- Houses the gears of a small toy drive and carries one end of its axle.
- Datum: axle centre; x forward, y up, z outward from the motor's face. All in mm.
- A cover plate closes it at z 1.5, with screws (2.6 × 8, heads at z 0) at (0.7, 12.9) and (27.4, 16).
- Two loose steel pins, 2 × 16, from z 1.5 at (10.8, 3.9) and (22.3, 3.9). Gears 17.8 across turn on them and end at z 16.1 and 12.75.
- The axle's gear, also 17.8 across, ends at z 16.8; its journal is 2.5.
- Motor pinion: 7.3 across, at (14.7, 14.7).
- The floor is 12.5 below the axle; a road wheel starts at z 19.2.
- Load on this end of the axle: about 50 N, for moments, when a child leans on the toy and pushes it. Grease only.
- 100,000 a year.

Floor and road wheel leave little room, so the wall follows the gears. Its inside radius is 9.6 mm round gears of 8.9, and with a 1.3 mm wall the case stays 1.6 mm off the floor. It ends at z 19, just short of the wheel.

Acetal lets the axle run in the plastic itself: a greased 2.7 mm hole, 2 mm long with its boss. At 50 N the pressure is 50 / (2.5 × 2) = 10 MPa, but only for moments and at a slow turn, so no bushing is needed.

All shaft holes are pins in the same half of the injection mould, which keeps the gear centres true to each other. Bosses of different height end 0.15 mm short of the gears on each pin. The pins sit in blind holes and are trapped once the plate is on.

The two screw bosses have pilots from the plate's side and are hollowed from the other side, which avoids thick plastic.

The part in build123d (millimetres):

```python
"""Gearbox case."""

import math
from build123d import *

FINE_DRAFT = 0.5  # ribs, bosses and bores
PILOT_D, CLEAR_D, BOSS_D = 2.05, 2.8, 5.2
JOURNAL_D = 2.5
AXLE_PLAY = 0.2
MODULE = 0.5
PINION_TEETH = 12
WHEEL_TEETH = 34
CENTRES = MODULE * (PINION_TEETH + WHEEL_TEETH) / 2
PIN_D = 2
PIN_L = 16
GEAR_COLLAR, GEAR_FACE, GEAR_L, GEAR_PLAY = 0.4, 2, 6.4, 0.3
OUTPUT_FACE = 3.2
OUTPUT_HUB = 0.5
RIM_GAP = 1
GEAR_STEP = (GEAR_L + GEAR_PLAY) / 2
BOX_W = 19
BOX_WALL = 1.5
BOX_BAND = 1.3
GEAR_START = 3
GEAR_ROOM, PINION_ROOM = 9.6, 4.1
PIN_RISE, MOTOR_RISE = 20, 70
PIN_1 = Vector(CENTRES, 0).rotate(Axis.Z, PIN_RISE)
PIN_2 = PIN_1 + Vector(CENTRES, 0)
MOTOR_AT = PIN_1 + Vector(CENTRES, 0).rotate(Axis.Z, MOTOR_RISE)
BOX_SCREWS, BOX_PILOT_END = ((0.7, 12.9), (27.4, 16)), 10


def tan(degrees):
    return math.tan(math.radians(degrees))


def post(d, z0, z1, at=(0, 0), draft=FINE_DRAFT):
    """A drafted boss or well: d across at its tip z1, growing toward its root z0."""
    root = Plane((at[0], at[1], z0), z_dir=(0, 0, z1 - z0))
    return Solid.make_cone(d / 2 + abs(z1 - z0) * tan(draft), d / 2, abs(z1 - z0), root) if draft else Solid.make_cylinder(d / 2, abs(z1 - z0), root)


def pilot(z0, z1, at=(0, 0)):
    """The cored hole for a tapping screw that enters at z0."""
    return post(PILOT_D - 2 * abs(z1 - z0) * tan(FINE_DRAFT), z0, z1, at)


STACK_END = GEAR_START + 2 * GEAR_STEP + GEAR_L
OUTPUT_AT = STACK_END - GEAR_L + GEAR_COLLAR + GEAR_FACE + RIM_GAP
OUTPUT_END = OUTPUT_AT + OUTPUT_FACE + OUTPUT_HUB


def belt_round(circles):
    """The outline of a belt round circles (centre, radius), given against the clock."""
    ends = []
    for (a, ra), (b, rb) in zip(circles, circles[1:] + circles[:1]):
        way = Vector(b) - Vector(a)
        out = way.normalized().rotate(Axis.Z, -math.degrees(math.acos((ra - rb) / way.length)))
        ends.append((Vector(a) + out * ra, Vector(b) + out * rb))
    with BuildSketch() as outline:
        with BuildLine():
            for (p, q), (n, _) in zip(ends, ends[1:] + ends[:1]):
                Line(p, q)
                TangentArc(q, n, tangent=q - p)
        make_face()
    return outline.sketch


def box_outline(inset=0):
    r, ear = GEAR_ROOM + BOX_BAND - inset, BOSS_D / 2 + 0.2 - inset
    return belt_round([((0, 0), r), (PIN_2, r), (BOX_SCREWS[1], ear), (BOX_SCREWS[0], ear)])


def box_form(inset, z0, z1):
    with BuildPart() as form:
        with BuildSketch(Plane.XY.offset(z0)):
            add(box_outline(inset))
        extrude(amount=z1 - z0, taper=FINE_DRAFT)
        with BuildSketch(Plane.XY.offset(z0)):
            with Locations(MOTOR_AT):
                Circle(PINION_ROOM + BOX_BAND - inset)
        extrude(amount=z1 - z0, taper=FINE_DRAFT)
    return form.part


def box_boss_cores():
    return [post(CLEAR_D, BOX_W, BOX_PILOT_END, at) for at in BOX_SCREWS]


floor = BOX_W - BOX_WALL
with BuildPart() as case:
    add(box_form(0, BOX_WALL, BOX_W))
    add(box_form(BOX_BAND, BOX_WALL, floor), mode=Mode.SUBTRACT)
    for at in BOX_SCREWS:
        add(post(BOSS_D, floor, BOX_WALL, at))
        add(pilot(BOX_WALL, BOX_PILOT_END, at), mode=Mode.SUBTRACT)
    add(box_boss_cores(), mode=Mode.SUBTRACT)
    tops = (PIN_1, STACK_END), (PIN_2, STACK_END - GEAR_STEP)
    for at, top in tops:
        add(post(4.3, floor, top + GEAR_PLAY / 2, tuple(at)))
        add(post(PIN_D + 0.04, top, (BOX_W + PIN_L) / 2 + 0.1, tuple(at), 0), mode=Mode.SUBTRACT)
    add(post(5.6, floor, OUTPUT_END + AXLE_PLAY))
    Hole((JOURNAL_D + AXLE_PLAY) / 2)

result = case.part
```
